Behind an acrylic window, a video camera looks out of a round aluminium housing that works at 200 m. Something has to keep that window in place.

Depths are from the housing's front face:

- The window is 65.8 mm across and 18 mm thick. Its outer face lies 10 mm deep. It seals by its own O-ring against the bore and rests on a shoulder behind it.
- In front of the window the housing has an M70 × 1.5 internal thread, 9.35 mm long, then a 2.65 mm relief.
- The camera looks through an opening of 50 mm behind the window. Keep that clear.
- A protective cap slides over the housing, so nothing may stand proud of the front face.
- At depth the sea pushes the window inward. In air, only handling and trapped air push it out.
- It must come out on a quay to change a scratched window.
- One per vehicle, 12 a year, in seawater.

The sea holds the window on its shoulder, so this part works only near the surface, and a plain threaded ring is enough. It is turned in 6061 to match the housing, then anodised. Its thread is greased at every fitting, because dry aluminium threads gall, and in seawater they seize, and then the ring would not come out on the quay.

The thread runs along its whole 10 mm length. It stops on the window with its front face level with the housing, so the cap can slide over.

The bore is 54 mm. That keeps it 2 mm outside the camera's 50 mm opening on every side, and still covers almost 6 mm of the window's rim. The wall left outside the bore is 8 mm, which gives room for the tool holes.

With no head to grip, the ring is turned by a pin spanner. Two holes, 3 mm across and 4 mm deep, lie opposite each other in the front face at a radius of 30 mm. The edges are chamfered 0.9 mm, which also helps the fine thread to start.

CAD program (CadQuery, mm):

```python
"""Camera bezel."""

import cadquery as cq

port_thread = 70
bezel_length = 10

window_d = 50
bezel_holes = [(30, 0), (-30, 0)]  # for a pin spanner

result = (
    cq.Workplane("XY")
    .circle(port_thread / 2)
    .circle((window_d + 4) / 2)
    .extrude(bezel_length)
    .edges("%CIRCLE")
    .chamfer(0.9)
    .faces("<Z")
    .workplane(origin=(0, 0, 0))
    .pushPoints(bezel_holes)
    .hole(3, 4)
)
```
